A coupling nut has to turn freely on a connector shell yet never pull off. A hidden part, 20,000 a year, links the two. Axial positions run rearward from the front wall of the shell's groove, in mm.

- Shell: 16.05 outside; groove 14 in diameter, from 0 to 1.0. The part is put on from the front, over the full 16.05.
- Nut: bore 16.2; groove 17.3 in diameter, from -0.15 to 0.85. Its rear mouth opens to 17.8.
- The nut is pushed on last, over the part, and must snap into place without tools.
- Pull on the nut: 445 N forward.
- Outdoors, beside nickel-plated brass.

The part must open over the shell, close inside the nut and spring back, so it is a split flat ring. Spring-hard phosphor bronze has the stretch and gets on with brass. Being one flat thickness, it is blanked from strip in a die.

It measures 17.2 outside, 15.2 inside and 0.8 thick, which leaves play in both 1.0 grooves. Free, it reaches 0.5 into the nut and 0.42 under the shell's wall.

To pass the 16.2 bore it closes by 1.0 in diameter. That uses 3.1 of the 3.6 gap, and the inside shrinks to 14.2, still clear of the groove's 14. The bending strain is about 0.4%. Opening over the shell takes about 0.3%.

The pull bears on about 19 mm² against the shell: 445/19 = 23 MPa.

The part in build123d (millimetres):

```python
"""Retaining ring."""

from build123d import *

RING_OD = 17.2
RING_ID = 15.2
RING_T = 0.8
RING_GAP = 3.6
outer = RING_OD
inner = RING_ID
t = RING_T
gap = RING_GAP

with BuildPart() as piece:
    with BuildSketch():
        Circle(outer / 2)
        Circle(inner / 2, mode=Mode.SUBTRACT)
        if gap:
            Rectangle(outer, gap, align=(Align.MIN, Align.CENTER), mode=Mode.SUBTRACT)
    extrude(amount=t)

result = piece.part
```
